- Keeps the heat of an exhaust header off a plastic fairing.
- Datum: x outward from the helicopter's centre plane, y along it from the mast, z up from the ground.
- The header's outer side lies at x 124. It runs from y 365, z 405 down to a silencer at y 503, z 332.
- The fairing's inside is nowhere nearer than x 170 here.
- It is fixed to steel frame tubes whose outer faces lie at x 152.5: a level one from z 262 to 287, and a 45° brace, 25 mm wide, that meets it near y 422.
- Two M6 exhaust screws, at y 339, z 404.5 and y 389, z 418.5, must be reachable from outside with a driver.
- Hot, wet and shaken.
- 80 a year.

The tubes already offer a flat plane between header and fairing, so the shield can be a flat sheet with no bends. It stands 28 mm off the header, with air on both sides.

Stainless 304 takes the heat and the wet without paint, and can be welded to the steel tubes with a suitable filler. At 1 mm it weighs about 250 g. It is laser cut to 180 × 174 mm with rounded corners.

Placed from y 325 to 505 and z 266 to 440, it covers the header's whole run. It overlaps the level tube by 21 mm and also lies on the brace. Held along two lines that aren't parallel, it is stiffer than a sheet fixed on one edge. But its corner at y 505, z 440 stands free, about 150 mm from either tube, and can still shake: check it there, and the ends of the welds for cracks, after the first engine runs.

Two 12 mm holes in line with the exhaust screws let a driver through.

CAD program (CadQuery, mm):

```python
"""Side heat shield, drawn flat about its middle, which lies at the brief's y 415, z 353.

The sheet's x is the brief's y, its y is the brief's z, and its z is the brief's x, from the tubes' outer faces at 152.5.
The names y and z below, and the exhaust's places, keep the brief's directions.
"""

import cadquery as cq

GEAR_Z = 730
BELT_CENTRES = 310.5
ENGINE_Z = GEAR_Z - BELT_CENTRES
EXHAUST_PORT = (86, 365, -15)
SHIELD_T = 1
SIDE_SHIELD = (180, 174)
SIDE_SHIELD_AT = (415, 353)

EXHAUST_SCREWS = [cq.Vector(EXHAUST_PORT) + cq.Vector(step) for step in ((0, -26, 0), (0, 24, 14))]


def plate(wide, deep, thick, drilled, corner=6):
    """A flat plate on z = 0 with holes (diameter, x, y)."""
    sheet = cq.Workplane("XY").rect(wide, deep).extrude(thick).edges("|Z").fillet(corner)
    for d, x, y in drilled:
        sheet = sheet.cut(cq.Workplane("XY").center(x, y).circle(d / 2).extrude(thick))
    return sheet


y, z = SIDE_SHIELD_AT

result = plate(*SIDE_SHIELD, SHIELD_T, [(12, screw.y - y, ENGINE_Z + screw.z - z) for screw in EXHAUST_SCREWS])
```
